- Four of these carry the two toothed tracks of a pool robot. Each front one is also driven, and passes power on to a brush. One design must serve all four places: 400,000 a year.
- Datum: axle axis, at the side frame's face; distances run outboard.
- Axle: 10 mm, ending at 29.5 mm under an 18 mm cap. The frame's boss ends at 8 mm. Plain bushes are available, 14 mm outside, 7 mm long, with flanges 1.2 mm thick.
- Track: inner face at 61.3 mm radius; lugs 2.9 mm high at 10.38 mm pitch (measured 1.5 mm above that face), from 3 to 28.4 mm. It must not walk off outward.
- Drive pinion: 17 teeth, module 1.5, 41.25 mm from the axle, from 16.2 to 24.2 mm. The wheel sees up to 6 N m.
- Brush idler: 17 teeth, module 1.5, 35.25 mm from the axle, from 2.5 to 14.5 mm; up to 267 N on a tooth.
- Brush gear, driven by the idler: 12 teeth, 44.3 mm from the axle, from 2.5 to 15 mm. Its tips reach 54.8 mm from the axle, and must turn freely inside the wheel.
- Sandy pool water, no grease.

The centre distances of pinion and idler fix the gears: a 72-tooth ring round the pinion and a 30-tooth gear beside the idler. The track's pitch gives 38 teeth on the rim. Moulding all three in one piece keeps them in line and saves joints that would carry 6 N m. The rear wheels carry unused gears, which costs less than a second tool.

Acetal runs wet without grease and hardly swells. The 30-tooth gear's teeth see about 267 / (12 × 1.5 × 0.36) = 41 MPa.

The web, 2.5 mm thick, lies outboard at 26 mm. It clears the pinion by 1.8 mm and leaves both gears open toward the frame, so one mould half forms all the teeth. The 30-tooth gear narrows toward the frame, to match an idler drafted the other way. The rim's inner face, at 56 mm radius or more, clears the brush gear's tips by at least 1.2 mm, and the ring's teeth start at 18 mm, 3 mm beyond that gear's end.

A flange at 29 mm stops the track's lugs 0.6 mm from their path. Five windows save material, and five ribs stiffen the web between them. The hub takes a bush at each end.

The model, in build123d:

```python
"""Wheel. Its flange runs beside the lugs, and keeps the track from walking off."""

import math
from build123d import *

WALL = 2.5
DRAFT = 1.0
LUG_H = 2.9
WHEEL_R = 61.3
WHEEL_TEETH = 38
RIM_Z, WEB_Z, HUB_Z, FLANGE_Z = (3.5, 31), (26, 28.5), (9.5, 28), 29
BUSH_D = 14
BUSH_L = 7
MODULE, BACKLASH, FACE, TOOTH_DRAFT = 1.5, 0.3, 8, 0.7
RING_TEETH = 72
SUN_TEETH = 30
GEAR_Z = 2.5
IDLER_FACE = 12
IDLER_END, BRUSH_GEAR_END, SUN_END = (GEAR_Z + IDLER_FACE + more for more in (0.2, 0.5, 1.3))
CUT = Mode.SUBTRACT


def tan(angle):
    return math.tan(math.radians(angle))


def polar(r, angle, x=0, y=0):
    return x + r * math.cos(math.radians(angle)), y + r * math.sin(math.radians(angle))


def rect(w, h, r=0, x=0, y=0):
    return [(x - w / 2, y - h / 2, r), (x + w / 2, y - h / 2, r), (x + w / 2, y + h / 2, r), (x - w / 2, y + h / 2, r)]


def outline(corners, inset=0, z=0):
    """A closed line through corners (x, y, radius), counter-clockwise, moved inward by inset."""
    points, runs = [Vector(c[0], c[1], z) for c in corners], []
    for k, (p, c) in enumerate(zip(points, corners)):
        a, b = (p - points[k - 1]).normalized(), (points[(k + 1) % len(points)] - p).normalized()
        turn = math.atan2(a.cross(b).Z, a.dot(b))
        p += Vector(-a.Y - b.Y, a.X + b.X).normalized() * (inset / math.cos(turn / 2))
        if len(c) > 2 and c[2]:
            r = max(c[2] - inset * math.copysign(1, turn), 0.3)
            leg = r * abs(math.tan(turn / 2))
            runs.append((p - a * leg, p + (b - a).normalized() * r * (1 / math.cos(turn / 2) - 1), p + b * leg))
        else:
            runs.append((p,))
    edges = []
    for run, following in zip(runs, runs[1:] + runs[:1]):
        if len(run) == 3:
            edges.append(Edge.make_three_point_arc(*run))
        if (following[0] - run[-1]).length > 1e-6:
            edges.append(Edge.make_line(run[-1], following[0]))
    return Wire(edges)


def lofted(*wires):
    return Solid.make_loft(list(wires), ruled=True)


def stepped(corners, *levels, on=Plane.XY):
    """A solid through one outline at levels (z, inset)."""
    return on * lofted(*(outline(corners, inset, z) for z, inset in levels))


def prism(corners, z0, z1, draft=0, inset=0, on=Plane.XY):
    """An outline at z0, drawn to z1; it narrows on the way by the draft."""
    if draft:
        return stepped(corners, (z0, inset), (z1, inset + abs(z1 - z0) * tan(draft)), on=on)
    return on * Solid.extrude(Face(outline(corners, inset, z0)), (0, 0, z1 - z0))


def turned(*profile, at=(0, 0), on=Plane.XY):
    """A profile (r, z), revolved."""
    face = Face(Wire.make_polygon([(r, 0, z) for r, z in profile]))
    return on * Solid.revolve(face, 360, Axis.Z).moved(Pos(*at))


def rod(at, d, z0, z1, draft=0, on=Plane.XY):
    """A round of diameter d at z0, which narrows toward z1 by the draft."""
    return turned((0, z0), (d / 2, z0), (d / 2 - abs(z1 - z0) * tan(draft), z1), (0, z1), at=at, on=on)


def at_level(edges, z):
    """Those of the edges that lie flat at height z."""
    return edges.filter_by(lambda edge: all(abs((edge @ f).Z - z) < 0.01 for f in (0, 0.4, 1)))


def gear_outline(teeth, z, addendum=0.95, dedendum=1.25, backlash=BACKLASH, inset=0):
    """Involute teeth, 20 degrees, with a tooth on +x."""
    pitch = MODULE * teeth / 2
    base, tip, root = pitch * math.cos(math.radians(20)), pitch + addendum * MODULE - inset, pitch - dedendum * MODULE - inset
    involute = lambda r: math.degrees(math.tan(a := math.acos(min(base / r, 1))) - a)
    half = lambda r: 90 / teeth - math.degrees(backlash / 4 / pitch + inset / base) + involute(pitch) - involute(r)
    start, edges = max(base, root), []
    radii = [start + (tip - start) * f for f in (0, 0.12, 0.35, 0.65, 1)]
    for k in range(teeth):
        a = 360 * k / teeth
        at = lambda r, way, a=a: (*polar(r, a + way * half(r)), z)
        if root < base:
            edges.append(Edge.make_line(at(root, -1), at(start, -1)))
        edges += [Edge.make_spline([at(r, -1) for r in radii]), Edge.make_line(at(tip, -1), at(tip, 1)), Edge.make_spline([at(r, 1) for r in radii[::-1]])]
        if root < base:
            edges.append(Edge.make_line(at(start, 1), at(root, 1)))
        edges.append(Edge.make_line(at(root, 1), at(root, -1, a + 360 / teeth)))
    return Wire(edges)


def gear(teeth, z0, z1, **form):
    return Solid.extrude(Face(gear_outline(teeth, z0, **form)), (0, 0, z1 - z0))


def drafted_gear(teeth, z0, z1):
    """A wide gear that narrows from z0 to z1. Its mate narrows the other way, so that they bear over the whole face."""
    inset = abs(z1 - z0) * tan(TOOTH_DRAFT) / 2
    return lofted(gear_outline(teeth, z0, inset=-inset), gear_outline(teeth, z1, inset=inset))


def wheel_windows():
    window = [(29, -6, 4), (47, -20, 5), (51.5, 0, 40), (47, 20, 5), (29, 6, 4)]
    return [prism(window, *WEB_Z).rotate(Axis.Z, 72 * k) for k in range(5)]


(rim0, rim1), (web0, web1), (hub0, hub1) = RIM_Z, WEB_Z, HUB_Z
sun, ring, root, seat, bore = SUN_END, web0 - FACE, WHEEL_R - LUG_H - 0.15, BUSH_L + 0.5, BUSH_D / 2
cog = prism([(root - 1.2, -2.8), (WHEEL_R, -1.85), (WHEEL_R, 1.85), (root - 1.2, 2.8)], FLANGE_Z, rim0, TOOTH_DRAFT)
with BuildPart() as inner_teeth:
    add(rod((0, 0), 113.5, ring, web0))
    add(gear(RING_TEETH, ring, web0, addendum=1.25, dedendum=0.85, backlash=-BACKLASH), mode=CUT)
with BuildPart() as wheel:
    add(turned((bore + 0.3, hub0), (9.6, hub0), (9.7, sun - 0.5), (18, sun - 0.5), (18.2, GEAR_Z), (20, GEAR_Z), (20, sun), (24.2, sun), (24.4, web0),
               (56, web0), (56.3, rim0), (root - 0.3, rim0), (root + 0.05, FLANGE_Z), (WHEEL_R, FLANGE_Z), (WHEEL_R - 0.1, rim1), (55.8, rim1), (55.7, web1), (22, web1), (21.8, sun + 2), (9.8, sun + 2),
               (9.6, hub1), (bore + 0.3, hub1), (bore, hub1 - 0.3), (bore, hub1 - seat), (6, hub1 - seat), (6, hub0 + seat), (bore, hub0 + seat), (bore, hub0 + 0.3)))
    rings = {z: at_level(wheel.edges(), z).sort_by(SortBy.LENGTH) for z in (sun - 0.5, sun + 2, web0, web1)}
    fillet([*rings[sun - 0.5], *rings[sun + 2], rings[web0][0], rings[web1][-1]], WALL / 2)
    add(drafted_gear(SUN_TEETH, sun, GEAR_Z) - rod((0, 0), 38, 0, sun))
    add(inner_teeth.part)
    add([cog.rotate(Axis.Z, 90 + 360 * k / WHEEL_TEETH) for k in range(WHEEL_TEETH)])
    add([prism(rect(34, 1.8, 0, 39.5), web1, rim1, DRAFT).rotate(Axis.Z, 36 + 72 * k) for k in range(5)])
    add(wheel_windows(), mode=CUT)

result = wheel.part
```
